- Job: take one lower hitch pin of a flail head, dropped in from above, and keep it there.
- Datum: the pin's centre when seated; y forward, z up.
- Pin: 22 mm across. Its tool fits between two of these hooks, with shoulders 683 mm apart; the inner flanks stand 686 mm apart.
- Carrier plate: its front face is at y = −65, and the hook is welded to it. A 20 mm thick rib also meets the inner flank, from z = 0 to 20.
- Load: half of a 178 kg tool, and 12.5 kN forward or back when the tool snags on one side.
- The pin must not jump out on rough ground, and must be freed with one common spanner.
- Mud and rain. 120 a year.

The snag load of 12.5 kN sizes the hook, not the tool's weight. It is cut by laser from 25 mm S355 plate, then drilled for its keeper and tapped M10 in the front jaw.

- **Mouth:** 23 mm wide, open upward, with a round seat, so the pin drops in with 1 mm of play.
- **Under the seat:** 23.5 mm of steel. A forward pull on the front jaw acts 23 mm above the middle of this section. That gives about 290 Nm, and with the direct pull about 150 MPa.
- **Root:** 90 mm high at the carrier plate, for long welds.
- **Jaws:** the rear one is 4 mm higher than the front one.
- **Keeper:** an M10 × 65 bolt enters from the front, 18 mm above the pin's centre. It screws into an M10 thread in the front jaw, crosses the mouth and ends 17 mm inside the rear jaw. The model shows this thread as a plain 10 mm hole; its tapping drill is 8.5 mm. Medium-strength thread locker, put on afresh each time, keeps the bolt from shaking loose. It clears the pin by about 2 mm, and one spanner takes it out.

The model, in CadQuery:

```python
"""Hook. Here y starts at the carrier plate's front face, so the pin's centre is at y = 65, z = 0."""

import cadquery as cq

CLEAR = {3: 3.2, 5: 5.5, 6: 6.6, 8: 9, 10: 11, 12: 13.5, 16: 17.5, 20: 22}
HITCH_PIN = 23
HITCH_REACH = 65
HOOK_T = 25

HOOK_L, KEEPER_Z = HITCH_REACH + 36, 18


def make_hook():
    r = HITCH_PIN / 2
    hook = (
        cq.Workplane("YZ", origin=(-HOOK_T / 2, 0, 0))
        .moveTo(0, -35)
        .lineTo(HOOK_L, -35)
        .lineTo(HOOK_L, 36)
        .lineTo(HITCH_REACH + r, 36)
        .lineTo(HITCH_REACH + r, 0)
        .threePointArc((HITCH_REACH, -r), (HITCH_REACH - r, 0))
        .lineTo(HITCH_REACH - r, 40)
        .lineTo(0, 55)
        .close()
        .extrude(HOOK_T)
    )
    hook = hook.edges(cq.selectors.NearestToPointSelector((0, HOOK_L, -35))).fillet(30)
    hook = hook.edges(cq.selectors.BoxSelector((-1, HITCH_REACH + r - 1, 35), (1, HOOK_L + 1, 37))).fillet(4)
    hook = hook.edges(cq.selectors.NearestToPointSelector((0, HITCH_REACH - r, 40))).fillet(10)

    # M10 thread in the front jaw, drawn plain; the keeper bolt's shank bars the mouth
    hook = hook.copyWorkplane(cq.Workplane("ZX", origin=(0, HOOK_L, KEEPER_Z))).hole(10, HOOK_L - HITCH_REACH)
    hook = hook.copyWorkplane(cq.Workplane("XZ", origin=(0, 0, KEEPER_Z))).hole(CLEAR[10], HITCH_REACH)
    return hook


result = make_hook()
```
